Between a palletizing robot's swing gear and its shoulder stands the part asked for here, 400 a year. Heights count from the robot's foot, x forward and y left from the swing axis. Below, at 350 mm, it sits on a ring with a Ø418 mm spigot and 18 M16 screws on Ø466. A 180 mm square motor, 300 mm long, stands upright at x −150 on a face at 426, with a Ø130 pilot; it must come out upward. A Ø165 bearing is seated at 385 on the swing axis. The shoulder axis is at x 350, height 675; its drive flange, Ø344, enters from the left to a face at y 60, with a Ø300 spigot and 24 M12 on Ø320. A balancing cylinder pulls up to 58 kN on a Ø50 pin at x −440, height 616, 45 mm outside a face at y −175. Below the cylinder hangs a Ø126 accumulator, which swings at y −220 past the right flank and down toward the foot. The shoulder passes 24 kN m. Its arm works from 5 to 140° above level; a Ø50 buffer on the arm, 293 mm from the shoulder axis and reaching from y −147 to −91, must meet a stop about 3° past each end. Cables rise through the middle.

Seats in several directions, a motor inside and a pull far behind the axis call for a closed, stiff shell. Ductile iron, sand-cast with a core, gives that in one piece; a weldment would need many formed plates.

Walls are 13 mm. Below the right window the flank has a hollow for the accumulator, a sphere of 120 mm radius; over a plain core it would leave less than 7 mm, and a shifted core would take more. So the core is hollowed there too, about the same centre to a radius of 133 mm; that keeps 13 mm of iron, and the motor still clears it by 17 mm. The side view runs from a round foot to a 220 mm radius hub at the shoulder and a 70 mm radius tail at the balancer, so the 58 kN flow back into the shoulder through the shell. The pin's bore is 72 mm deep, well over its 45 mm overhang.

The top hatch lets the upright motor and the cables out. A Ø374 mm mouth on the left admits the Ø344 drive flange. Windows in both flanks open the tail.

The swing side, shoulder side and pivot are milled. The motor bore and bearing seat are held to 0.1 mm from the spigot, because gears mesh between them. Two Ø50 mm pegs at 293 mm from the shoulder axis are cast on as end stops.

The part in CadQuery (millimetres):

```python
"""Rotating column."""

import math
import cadquery as cq

A2_X, A2_Z = 350, 675
PITCH = {3: 0.5, 4: 0.7, 5: 0.8, 6: 1, 8: 1.25, 10: 1.5, 12: 1.75, 16: 2, 20: 2.5, 24: 3}
TAP_DRILL = {3: 2.5, 4: 3.3, 5: 4.2, 6: 5, 8: 6.8, 10: 8.5, 12: 10.2, 16: 14, 20: 17.5, 24: 21}
CLEAR = {3: 3.4, 4: 4.5, 5: 5.5, 6: 6.6, 8: 9, 10: 11, 12: 13.5, 16: 17.5, 20: 22, 24: 26}
DRILL_POINT = 140
MIDDLE = [(0, 0)]


def drilled(plane, points, profile):
    """The metal that a pattern of like holes takes away; the plane's z points out of the face."""
    hole = spun(profile).val()
    return cq.Workplane(plane).pushPoints(points).eachpoint(lambda place: hole.moved(place), True)


def tapped(plane, points, d, depth, through=False):
    profile, end = [(0, 0), (d / 2, 0), (d / 2, -depth)], depth
    if not through:
        core, drill_depth = TAP_DRILL[d] / 2, depth + 3 * PITCH[d]
        profile += [(core, -depth), (core, -drill_depth)]
        end = drill_depth + core / math.tan(math.radians(DRILL_POINT / 2))
    return drilled(plane, points, profile + [(0, -end)])


def clear(plane, points, d, depth):
    r = CLEAR[d] / 2
    return drilled(plane, points, [(0, 0), (r, 0), (r, -depth), (0, -depth)])


def polar(r, angle, x=0, y=0):
    return x + r * math.cos(math.radians(angle)), y + r * math.sin(math.radians(angle))


def circle_of(r, count, start=0):
    return [polar(r, start + k * 360 / count) for k in range(count)]


def corners(x, y):
    return [(x, y), (-x, y), (-x, -y), (x, -y)]


def top(z, x=0, y=0):
    return cq.Plane((x, y, z), (1, 0, 0), (0, 0, 1))


def under(z, x=0, y=0):
    return cq.Plane((x, y, z), (1, 0, 0), (0, 0, -1))


def right(y, x=0, z=0):
    """A face on the arm's right, the side of the link arm and the counterbalancer."""
    return cq.Plane((x, y, z), (1, 0, 0), (0, -1, 0))


def left(y, x=0, z=0):
    """A face on the arm's left, the side of the motors."""
    return cq.Plane((x, y, z), (1, 0, 0), (0, 1, 0))


def outline(points):
    """A polygon; a third number rounds that corner."""
    points = [p for p, q in zip(points, points[1:] + points[:1]) if tuple(p[:2]) != tuple(q[:2])]
    face = cq.Face.makeFromWires(cq.Wire.makePolygon([cq.Vector(p[0], p[1], 0) for p in points], close=True))
    for p in points:
        if len(p) > 2:
            corner = min(face.Vertices(), key=lambda v: math.hypot(v.X - p[0], v.Y - p[1]))
            face = face.fillet2D(p[2], [corner])
    return face.outerWire()


def spun(profile, plane=top(0)):
    """A profile of (radius, height) revolved about the plane's z."""
    section = cq.Plane(plane.origin, plane.xDir, plane.yDir * -1)
    return (cq.Workplane(section).add(outline(profile).moved(cq.Location(section))).toPending()
            .revolve(360, (0, 0, 0), (0, 1, 0)))


def disc(r, h0, h1, plane):
    return cq.Workplane(plane).workplane(offset=h0).circle(r).extrude(h1 - h0)


def prism(points, plane, h0, h1):
    """An outline on a plane, extruded from one height to another."""
    wire = outline(points).moved(cq.Location(plane) * cq.Location((0, 0, h0)))
    return cq.Workplane(plane).add(wire).toPending().extrude(h1 - h0)


def together(*bodies):
    return cq.Workplane("XY").newObject([solid for body in bodies for solid in body.vals()])


def flanks(levels, rows, wall=0):
    """What lies between a casting's right and left flank. A row is x, then the y of each flank at the heights in levels."""
    wires = []
    for x, near, far in rows:
        a, b = ([cq.Vector(x, y + shift, z) for y, z in zip(ys, levels)] for ys, shift in ((near, wall), (far, -wall)))
        along = [float(z) for z in levels]
        wires.append(cq.Wire.assembleEdges([
            cq.Edge.makeSpline(a, parameters=along), cq.Edge.makeLine(a[-1], b[-1]),
            cq.Edge.makeSpline(b, parameters=along), cq.Edge.makeLine(b[0], a[0])]))
    return cq.Solid.makeLoft(wires)


def sculpted(side_view, levels, rows, radius, wall=0):
    """A side view cut to two lofted flanks, with both rims rounded."""
    body = side_view.intersect(cq.Workplane(obj=flanks(levels, rows, wall)))
    cheeks = sorted(body.faces().vals(), key=lambda f: f.Area() * abs(f.normalAt().y))[-2:]
    return body.newObject(cheeks).edges().fillet(radius)


def pair(x=0, y=0):
    return [(x, y), (-x, -y)]


def rounded_box(x, y, r):
    return [(*p, r) for p in corners(x, y)]


def lug(plane, h, root, first, last, r, angle, tip, x=0, y=0):
    """A lug on a hub: from two angles on the radius root out to a round end about (r, angle)."""
    centre = polar(r, angle, x, y)
    return (cq.Workplane(plane)
            .moveTo(*polar(root, first, x, y))
            .lineTo(*polar(tip, angle - 75, *centre))
            .threePointArc(polar(tip, angle, *centre), polar(tip, angle + 75, *centre))
            .lineTo(*polar(root, last, x, y))
            .close().extrude(h))


def seat(plane, steps, reliefs=()):
    """A stepped bore in a machined face: (radius, depth) from the mouth on. Nothing enters the reliefs, and they have no lead-in."""
    profile, above = [(0, 0)], 0
    for r, depth in steps:
        lead = 0 if (r, depth) in reliefs else LEAD
        profile += [(r + lead, -above), (r, -above - lead), (r, -depth)]
        above = depth
    return spun(profile + [(0, -above)], plane)


def cored(plane, steps, stock=3):
    """The room that the mould leaves for a seat."""
    profile, above = [(0, stock + 1)], -1
    for r, depth in steps[:-1] + [(steps[-1][0], steps[-1][1] + 3 * stock)]:
        profile += [(r - stock, stock - above), (r - stock, stock - depth)]
        above = depth
    return spun(profile + [(0, stock - above)], plane)


MAIN_PILOT_R, MAIN_SCREWS = 65, circle_of(100, 4, 45)  # the upright motor that swings the column
COLUMN_Z = 350
A1_MOTOR_Z = 426
A2_FACE_Y = 60
A1_STAGE = (2, 24, 126)  # module, teeth of pinion and centre gear
A1_OFFSET = A1_STAGE[0] * (A1_STAGE[1] + A1_STAGE[2]) / 2
BEARING_GRIP = 0.015  # a side, N7
LEAD = 1  # lead-in chamfer of the seats
TAIL = (-440, 616)
PLUG = 14
CARTRIDGE = 10  # thread of the mastering cartridges
RING_R = 247
RING_SCREWS = circle_of(233, 18, 10)
RING_SPIGOT_R, RING_SPIGOT_H = 209, 5
COLUMN_WALL, COLUMN_FLOOR_Z, GEAR_ROOM_Z = 13, 422, 385
COLUMN_LEVELS = (330, 480, 650, 800, 920)
COLUMN_ROWS = [(-540, (-112, -117, -118, -115, -110), (70, 78, 82, 78, 70)),
               (-310, (-120, -124, -122, -116, -110), (148, 156, 152, 138, 122)),
               (-110, (-134, -128, -120, -110, -100), (184, 200, 196, 170, 138)),
               (40, (-118, -92, -74, -64, -60), (190, 222, 228, 198, 158)),
               (190, (-84, -40, -30, -30, -30), (165, 225, 251, 228, 185)),
               (380, (-56, -32, -30, -30, -30), (112, 198, 252, 236, 194)),
               (490, (-45, -31, -30, -30, -30), (88, 170, 228, 214, 175)),
               (600, (-34, -30, -30, -30, -30), (60, 130, 185, 175, 140))]
COLUMN_HUB_R, COLUMN_FACE_Y, COWL_R = 220, -41, 187
TAIL_R, TAIL_Y, TAIL_PIN_D, TAIL_PIN_DEPTH = 70, -175, 50, 72
SLOPE = 36  # underside of the outrigger
TAIL_PAD = cq.Plane((-408, 0, 495), (-math.cos(math.radians(SLOPE)), 0, math.sin(math.radians(SLOPE))), (-math.sin(math.radians(SLOPE)), 0, -math.cos(math.radians(SLOPE))))
RIGHT_WINDOW = [(-300, 600, 18), (-120, 620, 20), (-120, 530, 20), (-225, 530, 40)]
LEFT_WINDOW = [(-392, 626, 20), (70, 640, 22), (-70, 484, 30), (-392, 530, 20)]
HATCH = [(-310, -98, 30), (-45, -98, 30), (72, -36, 30), (72, 112, 20), (-310, 112, 30)]
OUTLET, OUTLET_Y, OUTLET_R, OUTLET_SCREWS = (-338, 520), -138, 24, [polar(44, a) for a in (140, 320)]
HOSE_PAD, HOSE_PAD_SCREWS = right(-250, -46, 384), pair(35)
CABLE_PAD, CABLE_PAD_SCREWS = left(196, -205, 657), pair(30)
STOP_R, STOP_PEG_R, STOP_PEG_Y, STOP_ANGLES = 293, 25, -122, (41, 202)
STOP_PEG = [(0, 15), (34, 15), (34, 22), (STOP_PEG_R, 86), (STOP_PEG_R, -STOP_PEG_Y), (0, -STOP_PEG_Y)]
A1_BEARING, A1_SEAL = (130, 165, 18), (110, 130, 12)  # 61826, DIN 3760
A1_RELIEF = (77, A1_BEARING[2] + 2)  # the shoulder bears on the outer ring only
A1_SEAL_DEPTH, A1_TUBE_WAY = A1_RELIEF[1] + A1_SEAL[2], (59, COLUMN_FLOOR_Z - GEAR_ROOM_Z)
COLUMN_TUBE_STEPS = [(A1_BEARING[1] / 2 - BEARING_GRIP, A1_BEARING[2]), A1_RELIEF, (A1_SEAL[1] / 2, A1_SEAL_DEPTH), A1_TUBE_WAY]
COLUMN_MOTOR_BORE = under(COLUMN_Z, -A1_OFFSET)
A2_FLANGE_R = 172
A2_REGISTER = (150, 6)
A2_BODY_R = 146
A2_FLANGE_SCREWS, A2_WALL_Y, A2_OPENING_R = circle_of(160, 24, 7.5), 34, A2_BODY_R + 4.5  # the register is bored right through; behind it the cored opening stands clear
COLUMN_A2_FACE = left(A2_FACE_Y, A2_X, A2_Z)
A2_GAUGE = (236, 97)  # radius and angle of the mastering cartridge
RIM_PEG = cq.Plane((*polar(282, -55), 372), (0, 0, 1), (*polar(1, -55), 0))
FLANK_PAD, FLANK_SCREWS = right(-126, -334, 579), pair(10)
TAIL_TOP, TAIL_TOP_SCREW = top(694, -438, -26), right(-112, -432, 687.5)
FOOT_BLEND = cq.Plane((-250, -96, 425), normal=(62, -56, -34))  # the outrigger's lower edge runs out into the rim of the foot
ACCUMULATOR_RELIEF = (-155, -240, 505, 120)
COLUMN_HOLES = {
    "ring": tapped(under(COLUMN_Z), RING_SCREWS, 16, 29),
    "A1 motor": tapped(top(A1_MOTOR_Z, -A1_OFFSET), MAIN_SCREWS, 12, 23),
    "A1 oil": tapped(top(COLUMN_FLOOR_Z), [(-30, 98), (40, 94)], PLUG, COLUMN_FLOOR_Z - GEAR_ROOM_Z, True),
    "A2 flange": tapped(COLUMN_A2_FACE, A2_FLANGE_SCREWS, 12, A2_FACE_Y - A2_WALL_Y, True),
    "hose bracket": tapped(HOSE_PAD, HOSE_PAD_SCREWS, 10, 18),
    "cable plate": tapped(CABLE_PAD, CABLE_PAD_SCREWS, 8, 16),
    "tail plate": tapped(TAIL_PAD, [(x, y) for x in (-50, 34) for y in (-60, 50)], 8, 14),
    "outlet": tapped(right(OUTLET_Y, *OUTLET), OUTLET_SCREWS, 8, 14),
    "flank": tapped(FLANK_PAD, FLANK_SCREWS, 5, 10),
    "tail top": tapped(TAIL_TOP_SCREW, MIDDLE, 5, 10),
    "cartridge A2": tapped(left(-18, *polar(*A2_GAUGE, A2_X, A2_Z)), MIDDLE, CARTRIDGE, 20, True),
    "pin vent": clear(right(TAIL_Y + TAIL_PIN_DEPTH, *TAIL), MIDDLE, 12, 20),
}
TAIL_FACE = right(TAIL_Y, *TAIL)


def column_side(wall=0):
    tail_r, hub_r, heel_r, toe_r = TAIL_R - wall, COLUMN_HUB_R - wall, 60, 120
    hub = (A2_X, A2_Z)
    floor = COLUMN_FLOOR_Z if wall else 364
    slope, bend = math.radians(SLOPE), 24
    tail_end = polar(tail_r, 270 - SLOPE, *TAIL)
    heel = (tail_end[0] + (tail_end[1] - floor) / math.tan(slope) + heel_r * math.tan(slope / 2), floor + heel_r)
    toe = (300 if wall else 200, floor + toe_r)
    back = [(x, z - wall * k) for x, z, k in ((125, 792, 1.2), (20, 732, 1.1), (-110, 698, 1), (-290, 676, 1))]
    return (cq.Workplane("XZ", origin=(0, 320, 0))
            .moveTo(*polar(tail_r, 84, *TAIL))
            .threePointArc(polar(tail_r, 159, *TAIL), tail_end)
            .lineTo(*polar(heel_r, 270 - SLOPE, *heel))
            .threePointArc(polar(heel_r, 270 - SLOPE / 2, *heel), polar(heel_r, 270, *heel))
            .lineTo(*polar(toe_r, 270, *toe))
            .threePointArc(polar(toe_r, 270 + bend / 2, *toe), polar(toe_r, 270 + bend, *toe))
            .spline([polar(hub_r, -52, *hub)], tangents=[polar(1, 360 + bend), polar(1, 38)], includeCurrent=True)
            .threePointArc(polar(hub_r, 35, *hub), polar(hub_r, 122, *hub))
            .spline([*back, polar(tail_r, 84, *TAIL)], tangents=[polar(1, 212), polar(1, 174)], includeCurrent=True)
            .close().extrude(520))


def column_outer():
    axis = left(0, A2_X, A2_Z)
    pegs = [polar(STOP_R, a, A2_X, A2_Z) for a in STOP_ANGLES]
    land_r, land_y = A2_REGISTER[0] - 3, A2_FACE_Y - A2_REGISTER[1]
    hose_pad = cq.Workplane(obj=cq.Solid.makeLoft([
        outline(rounded_box(*size)).moved(cq.Location(HOSE_PAD) * cq.Location((shift, 0, -depth)))
        for depth, shift, size in ((0, 0, (54, 22, 8)), (48, -16, (88, 31, 28)))]))

    body = sculpted(column_side(), COLUMN_LEVELS, COLUMN_ROWS, 22)
    body = body.union(together(
        spun([(0, COLUMN_Z), (RING_R + 1.5, COLUMN_Z), (RING_R + 1.5, 408, 40), (120, 474, 200), (0, 480)]),
        spun([(0, COLUMN_FACE_Y), (192, COLUMN_FACE_Y, 3), (196, -10), (0, -10)], axis),
        spun([(0, TAIL_Y), (62, TAIL_Y), (66, -85), (0, -85)], left(0, *TAIL)),
        prism([polar(205, STOP_ANGLES[0] - 27, A2_X, A2_Z), (*polar(STOP_R + 85, STOP_ANGLES[0], A2_X, A2_Z), 36), polar(205, STOP_ANGLES[0] + 27, A2_X, A2_Z)], right(0), -32, 20),
        prism(rounded_box(48, 15, 8), CABLE_PAD, -50, 0)))
    body = body.union(together(
        *[spun(STOP_PEG, right(0, *p)) for p in pegs],
        hose_pad,
        prism([(-66, -78, 10), (50, -78, 10), (50, 68, 10), (-66, 68, 10)], TAIL_PAD, -15, 0),
        spun([(0, -38), (18, -38), (10, -28, 12), (8, 0, 6), (0, 0)], RIM_PEG),
        prism(rounded_box(18, 8, 7), FLANK_PAD, -8, 0),
        lug(right(-18), 20, 198, A2_GAUGE[1] - 7, A2_GAUGE[1] + 7, *A2_GAUGE, 13, A2_X, A2_Z)))
    body = body.union(together(
        prism(rounded_box(20, 86, 8), TAIL_TOP, -26, 0),
        spun([(0, 0), (26, 0, 12), (12, 95, 10), (0, 95)], FOOT_BLEND)))
    body = body.union(cq.Workplane(right(OUTLET_Y, *OUTLET)).slot2D(116, 64, 140).extrude(-30))
    body = body.cut(together(
        spun([(0, -60), (180, -60), (176, A2_WALL_Y, 6), (A2_OPENING_R, A2_WALL_Y), (A2_OPENING_R, land_y), (land_r, land_y), (land_r, 80), (0, 80)], axis),
        spun([(0, 340), (RING_SPIGOT_R - 3, 340), (RING_SPIGOT_R - 3, GEAR_ROOM_Z, 6), (0, GEAR_ROOM_Z)])))
    body = body.cut(cq.Workplane("XZ", origin=ACCUMULATOR_RELIEF[:3]).sphere(ACCUMULATOR_RELIEF[3]))
    return body.cut(together(
        cored(under(GEAR_ROOM_Z), COLUMN_TUBE_STEPS),
        cored(COLUMN_MOTOR_BORE, [(MAIN_PILOT_R, A1_MOTOR_Z - COLUMN_Z)]),
        disc(TAIL_PIN_D / 2 - 3, 3 - TAIL_PIN_DEPTH, 5, TAIL_FACE)))


def column_room():
    axis = left(0, A2_X, A2_Z)
    room = sculpted(column_side(COLUMN_WALL), COLUMN_LEVELS, COLUMN_ROWS, 10, COLUMN_WALL)
    room = room.cut(together(
        spun([(0, -60), (196, -60), (196, 52, 12), (A2_FLANGE_R + 4, 56), (A2_FLANGE_R + 1, A2_FACE_Y), (0, A2_FACE_Y)], axis),
        disc(48, -140, -88, left(0, *TAIL)),
        disc(60, -100, -34, left(0, *polar(STOP_R, STOP_ANGLES[1], A2_X, A2_Z))),
        prism(rounded_box(44, 13, 8), CABLE_PAD, -46, 0)))
    room = room.cut(together(
        prism([(-64, -76, 10), (48, -76, 10), (48, 66, 10), (-64, 66, 10)], TAIL_PAD, -26, 0),
        prism(rounded_box(90, 90, 38), top(0, -A1_OFFSET), 400, A1_MOTOR_Z)))
    # keeps the full wall behind the accumulator's hollow
    room = room.cut(cq.Workplane("XZ", origin=ACCUMULATOR_RELIEF[:3]).sphere(ACCUMULATOR_RELIEF[3] + COLUMN_WALL))
    return room.union(together(
        disc(COWL_R, 100, 261, axis),
        prism(HATCH, top(0), 645, 791),
        prism(RIGHT_WINDOW, right(0), 90, 136),
        prism(LEFT_WINDOW, right(0), -236, -95),
        disc(OUTLET_R, -50, 1, right(OUTLET_Y, *OUTLET))))


part = column_outer().cut(column_room())
part = part.cut(together(
    seat(under(COLUMN_Z), [(RING_SPIGOT_R, RING_SPIGOT_H + 2)]),
    seat(under(GEAR_ROOM_Z), COLUMN_TUBE_STEPS, reliefs=(A1_RELIEF, A1_TUBE_WAY)),
    seat(COLUMN_A2_FACE, [A2_REGISTER]),
    seat(TAIL_FACE, [(TAIL_PIN_D / 2, TAIL_PIN_DEPTH)])))
part = part.cut(disc(MAIN_PILOT_R, COLUMN_Z - A1_MOTOR_Z, 0, COLUMN_MOTOR_BORE))
part = part.cut(together(*COLUMN_HOLES.values()))

result = part
```
